- Carries a taped 200 mm wafer and its steel film frame in a dicing saw. One per machine, 100 a year.
- Datum: the wafer plane, z = 0, flat to 5 microns.
- Porous disc, 197 × 6 mm, bonded in flush. Vacuum of 0.8 bar comes up a central 12 mm passage and must spread under it.
- Round the disc, a bare rim out to 208 mm: the blade touches it to find its height electrically.
- Frame: 250 mm bore, 276 across flats, magnetically held, lifted off by hand. It rests at z = −6 on four 3 mm plates reaching 286 mm diameter, each with two M3 screws.
- Chuck base: top at z = −25, 174 mm across, with a 60 mm centring bore 4 deep and a 5 mm pin at radius 70. It pulls on three M6 studs on a 148 mm circle.
- A hand presses with 100 N. Water and slurry.

The blade finds its height by touching this part, so the rim has to be bare metal that conducts and doesn't rust. That means stainless 304, turned, and lapped on top together with the porous disc.

The disc's pocket is 197.1 mm wide and leaves a rim of 5.45 mm. In its floor, four ring grooves and two crossing ones, 4 mm wide and 1.5 deep, spread the vacuum. The lands between them carry the disc.

Outside the rim the body drops to a flange at z = −9, where the 3 mm plates bring the frame to −6. The flange is 5 mm thick. With 100 N on its edge, 22 mm out from the root, a lobe sees about 5 MPa. It is cut away in four places, 78 mm wide, so fingers can get under the frame and lift it off the magnets.

Below, a 59.94 mm spigot centres the body, a loose 5.2 mm hole takes the pin, and three blind M6 holes take the studs. No screw comes through the wafer's face.

The model, in CadQuery:

```python
"""Chuck body."""

import math
import cadquery as cq

G_EIGHTH = 9.728  # pipe thread G1/8
PITCH = {3: 0.5, 4: 0.7, 5: 0.8, 6: 1, 8: 1.25, G_EIGHTH: 0.907, 10: 1.5, 12: 1.75, 20: 2.5}
CORE = {3: 2.5, 4: 3.3, 5: 4.2, 6: 5, 8: 6.8, G_EIGHTH: 8.8, 10: 8.5, 12: 10.2, 20: 17.5}
DRILL_POINT = 118
NECK_BORE = 12
POROUS_D, POROUS_THICK, CHUCK_LAND, CHUCK_D, CHUCK_THICK = 197, 6, 208, 244, 25  # wafer chuck 200
LOBE_D, LOBE_GAP, FRAME_DROP, FRAME_PLATE, LOBE_THICK = 286, 39, 6, 3, 5  # seat of the film frame 200
CHUCK_BASE_D = 190
CHUCK_SPIGOT = 60
CHUCK_PIN_X = -70
PULL_STUDS_AT = (75, 195, 315)  # degrees, on a pitch circle of 148
PULL_STUD_THREAD = 7
GROOVE_WIDE = 4
GROOVE_DEEP = 1.5
CHUCK_GROOVES = (40, 88, 136, 184)
QUARTERS = (0, 90, 180, 270)
FRAME_PLATE_SEATS = (45 - 24.5, 45 + 24.5)  # degrees, at radius 133


def turned(profile):
    """A profile of (radius, place along the axis), revolved."""
    return cq.Workplane("XZ").polyline(profile).close().revolve(360, (0, 0, 0), (0, 1, 0))


def point(d):
    return d / 2 / math.tan(math.radians(DRILL_POINT / 2))


def blind(d, depth):
    """A hole that ends in the drill's point, upwards from the origin."""
    return turned([(0, 0), (d / 2, 0), (d / 2, depth), (0, depth + point(d))])


def tap(thread, screw):
    """A hole that is tapped two pitches past a screw of this length, and drilled two more."""
    core, tapped, drilled = CORE[thread], screw + 2 * PITCH[thread], screw + 4 * PITCH[thread]
    return turned([
        (0, 0), (thread / 2, 0), (thread / 2, tapped),
        (core / 2, tapped), (core / 2, drilled), (0, drilled + point(core)),
    ])


def lobe_gap():
    """What is cut from the chuck's flange between two of its lobes."""
    half = [(CHUCK_D / 2, LOBE_GAP), (LOBE_D / 2 - 9, LOBE_GAP), (LOBE_D / 2 + 7, LOBE_GAP + 16)]
    return (
        cq.Workplane("XY", origin=(0, 0, under))
        .polyline([(x, -y) for x, y in half] + half[::-1])
        .close()
        .extrude(LOBE_THICK)
        .edges("|Z")
        .edges("<X")
        .fillet(3.5)
    )


seat, spigot = -FRAME_DROP - FRAME_PLATE, CHUCK_SPIGOT / 2 - 0.03
under, bore = seat - LOBE_THICK, NECK_BORE / 2

body = turned([
    (bore, -POROUS_THICK),
    (POROUS_D / 2 + 0.05, -POROUS_THICK),
    (POROUS_D / 2 + 0.05, 0),
    (CHUCK_LAND / 2, 0),
    (CHUCK_D / 2 - 3, seat),
    (LOBE_D / 2, seat),
    (LOBE_D / 2, under + 0.3),
    (LOBE_D / 2 - 0.3, under),
    (CHUCK_D / 2 - 1, under),
    (CHUCK_BASE_D / 2, -CHUCK_THICK),
    (spigot, -CHUCK_THICK),
    (spigot, -CHUCK_THICK - 2.5),
    (spigot - 0.5, -CHUCK_THICK - 3),
    (bore, -CHUCK_THICK - 3),
])

gap = lobe_gap()
for angle in QUARTERS:
    body = body.cut(gap.rotate((0, 0, 0), (0, 0, 1), angle))

# vacuum grooves
floor = cq.Workplane("XY", origin=(0, 0, -POROUS_THICK - GROOVE_DEEP))
for d in CHUCK_GROOVES:
    body = body.cut(floor.circle((d + GROOVE_WIDE) / 2).circle((d - GROOVE_WIDE) / 2).extrude(GROOVE_DEEP))
body = body.cut(floor.rect(max(CHUCK_GROOVES), GROOVE_WIDE).extrude(GROOVE_DEEP))
body = body.cut(floor.rect(GROOVE_WIDE, max(CHUCK_GROOVES)).extrude(GROOVE_DEEP))

# screw holes of the frame plates
for angle in FRAME_PLATE_SEATS:
    body = body.cut(
        cq.Workplane("XY", origin=(0, 0, under))
        .polarArray(133, angle, 360, 4)
        .circle(3 / 2)
        .extrude(LOBE_THICK)
    )

# pin hole and pull studs, from below
body = body.cut(blind(5.2, 6).translate((CHUCK_PIN_X, 0, -CHUCK_THICK)))
stud = tap(6, PULL_STUD_THREAD).translate((148 / 2, 0, -CHUCK_THICK))
for angle in PULL_STUDS_AT:
    body = body.cut(stud.rotate((0, 0, 0), (0, 0, 1), angle))

result = body
```
